Each roller of a belt conveyor is a steel tube on a through shaft, and needs one of these near each end to join them for good.

- Tube: 72 mm bore, 4 mm wall, mild steel.
- Shaft: 30 mm, mild steel.
- Room: the piece must lie wholly inside the tube; nothing limits it inward.
- Load on each: 500 N from belt tension, turning with the roller at 72 rpm, and up to 20 N m of drive torque.
- The tube has to run true enough to be ground afterwards.
- 1,200 a year.

Tube and shaft are both mild steel and never come apart, so the hub is an S235 disc for welding. It is turned from a sawn slug, which gives bore and rim on one axis.

The rim is 71.7 mm and the bore 30.2 mm. That leaves 0.15 and 0.1 mm all round: the pieces slide together by hand, and the tube sits close enough to true for grinding.

At 12 mm the disc stands square on the shaft and takes a fillet at both diameters. The inner weld carries the torque: 20 N m / 15 mm = 1,330 N over a 94 mm seam, about 5 MPa with a 3 mm throat. A thinner hub would carry that too, but would tilt more easily while it is tacked.

The model, in OpenSCAD:

```openscad
// Roller hub.

$fn = 180;

ROLLER_D = 80;
ROLLER_WALL = 4;
ROLLER_BAR = 30;

width = 12;
edge = 0.5;
outside = ROLLER_D - 2 * ROLLER_WALL - 0.3;
bore = ROLLER_BAR + 0.2;

rotate_extrude()
    polygon([
        [bore / 2, 0],
        [outside / 2 - edge, 0],
        [outside / 2, edge],
        [outside / 2, width - edge],
        [outside / 2 - edge, width],
        [bore / 2, width]
    ]);
```
